- What it does: cuts 3.5 mm slices in a food processor's slicing disc. The disc has two, so 100,000 a year.
- Datum: the disc's axis, with the plate's food face at z = 0 and its underside at +z.
- Seat: flat, at z = 2.7 on the underside, between radii 32.6 and 41 mm about (16.3, 37.3).
- Slot beside the seat: radius 42 to 53.2 at the food face. Slices leave through it.
- End walls: 17.3 and 70.4 mm from the axis.
- Fasteners: three 2.2 mm shanks at (20.2, −0.1), (44.9, 12.9) and (53.8, 39.3).
- Food arrives between 25 and 65 mm from the axis, and must be cut at z = −3.5.
- Loads at mid-edge: 37 N against the cut, and 100 N toward the plate if someone leans on the pusher.
- Wet, acidic food; washing at 70 °C.

The blade is fixed under the plate but cuts above it, so one strip makes a flat flange, a sloping step through the slot and a lip parallel to the food face. It is 0.8 mm stainless 420, stamped and formed soft, pierced after forming so the holes keep their pitch, then hardened and ground.

With 100 N spread over 30 mm, the rivet line bends at 1,190 / 2.94 = 404 MPa, against a yield near 1,400 MPa. Inside bend radii are 1.6 mm, two thicknesses, to form without cracking.

The edge is an arc of 49.5 mm radius. It slants through the food and leaves 3.7 mm of slot ahead of it for the slice. Its 25° bevel is on the slice's side only. The ends stop about 0.5 mm short of the walls, and the edge still covers the food's whole width. The 2.4 mm holes give the shanks 0.2 mm of play.

The model, in FreeCAD:

```python
"""Blade."""

import FreeCAD as App
import Part
from FreeCAD import Vector
from math import acos, atan2, copysign, cos, degrees, hypot, radians, sin, sqrt, tan

PLATE = 3
ARC_CENTRE = (16.3, 37.3)
SEAT_DEPTH = 0.3
STRIP = 0.8
SLICE = 3.5  # height of the edge over the food face
BEVEL = 25
BACK_R, STEP_R, LIP_R, EDGE_R = 33, 42.1, 46.6, 49.5
BEND_R = 2 * STRIP
BLADE_FROM_R, BLADE_TO_R = 17.8, 69.9  # the blade's ends, from the disc's axis
TIP_R, HEEL_R, CORNER_R = 3.5, 1.5, 0.5
RIVETS, RIVET_R, RIVET_FROM, RIVET_PITCH = 3, 37.6, -84, 43.5
RIVET_HOLE_D = 2.4  # in blade and carrier
SEAT_Z = PLATE - SEAT_DEPTH
FLANGE_Z = SEAT_Z + STRIP
BEVEL_WIDTH = STRIP / tan(radians(BEVEL))
# Upright plane through the arc centre: its x runs along -x, its y along z.
ARC_PLANE = App.Placement(Vector(*ARC_CENTRE, 0), App.Rotation(Vector(0, 1, 1), 180))


def polar(radius, angle, centre=(0, 0)):
    return centre[0] + radius * cos(radians(angle)), centre[1] + radius * sin(radians(angle))


RIVET_SPOTS = [polar(RIVET_R, RIVET_FROM + k * RIVET_PITCH, ARC_CENTRE) for k in range(RIVETS)]


def crossing(disc_r, arc_r):
    """Where a circle about the disc's axis meets one about the arc centre, on the blade's side."""
    distance = hypot(*ARC_CENTRE)
    turn = acos((disc_r**2 + distance**2 - arc_r**2) / (2 * disc_r * distance))
    return polar(disc_r, degrees(atan2(ARC_CENTRE[1], ARC_CENTRE[0]) - turn))


def outline_face(corners):
    """Face through corners (x, y, radius of the arc that leads there, 0 for a line).

    An arc bulges to the left of its travel, or to the right if its radius is negative.
    """
    edges = []
    for k, (x, y, radius) in enumerate(corners):
        start, end = Vector(*corners[k - 1][:2], 0), Vector(x, y, 0)
        if radius:
            chord = end - start
            sag = radius - copysign(sqrt(radius**2 - (chord.Length / 2) ** 2), radius)
            left = Vector(-chord.y, chord.x, 0).normalize()
            middle = (start + end) * 0.5 + left * sag
            edges.append(Part.Arc(start, middle, end).toShape())
        else:
            edges.append(Part.LineSegment(start, end).toShape())
    return Part.Face(Part.Wire(edges))


def blade_ring():
    """Flange, step and lip, with the strip's thickness all through, turned about the arc centre."""
    step_z, lip_z = FLANGE_Z - STRIP / 2, STRIP / 2 - SLICE  # middle of the strip
    fall = atan2(step_z - lip_z, LIP_R - STEP_R)
    bend = (BEND_R + STRIP / 2) * tan(fall / 2)  # from a corner to the end of its bend
    run, drop = bend * cos(fall), bend * sin(fall)
    dx, dz = STRIP / 2 * sin(fall), STRIP / 2 * cos(fall)
    profile = outline_face([
        (BACK_R - 1, FLANGE_Z, 0),
        (STEP_R - bend, FLANGE_Z, 0),
        (STEP_R + run + dx, step_z - drop + dz, BEND_R + STRIP),
        (LIP_R - run + dx, lip_z + drop + dz, 0),
        (LIP_R + bend, STRIP - SLICE, -BEND_R),
        # Chisel bevel on the slice's side; the food's side stays flat.
        (EDGE_R - BEVEL_WIDTH, STRIP - SLICE, 0),
        (EDGE_R, -SLICE, 0),
        (LIP_R + bend, -SLICE, 0),
        (LIP_R - run - dx, lip_z + drop - dz, BEND_R + STRIP),
        (STEP_R + run - dx, step_z - drop - dz, 0),
        (STEP_R - bend, SEAT_Z, -BEND_R),
        (BACK_R - 1, SEAT_Z, 0),
    ])
    ring = profile.revolve(Vector(0, 0, 0), Vector(0, 1, 0), 360)
    ring.Placement = ARC_PLANE
    return ring


def blade_outline():
    """The band between two arcs about the arc centre, from hub to rim."""
    heel, back = crossing(BLADE_FROM_R, EDGE_R), crossing(BLADE_FROM_R, BACK_R)
    corner, tip = crossing(BLADE_TO_R, EDGE_R), crossing(BLADE_TO_R, BACK_R)

    def at(solid, *points):
        """The upright edges at the points."""
        return [
            edge
            for edge in solid.Edges
            if any(edge.CenterOfMass.distanceToPoint(Vector(*point, 0)) < 0.001 for point in points)
        ]

    face = outline_face([
        (*heel, BLADE_FROM_R),
        (*corner, -EDGE_R),
        (*tip, -BLADE_TO_R),
        (*back, BACK_R),
    ])
    face.translate(Vector(0, 0, -2 * SLICE))
    band = face.extrude(Vector(0, 0, 4 * SLICE))
    band = band.makeFillet(TIP_R, at(band, tip))
    band = band.makeFillet(HEEL_R, at(band, heel))
    return band.makeFillet(CORNER_R, at(band, back, corner))


rivet_holes = [
    Part.makeCylinder(RIVET_HOLE_D / 2, 4 * SLICE, Vector(x, y, -2 * SLICE))
    for x, y in RIVET_SPOTS
]

blade = blade_ring().common(blade_outline()).cut(rivet_holes).removeSplitter()

result = blade
Part.show(result)
```
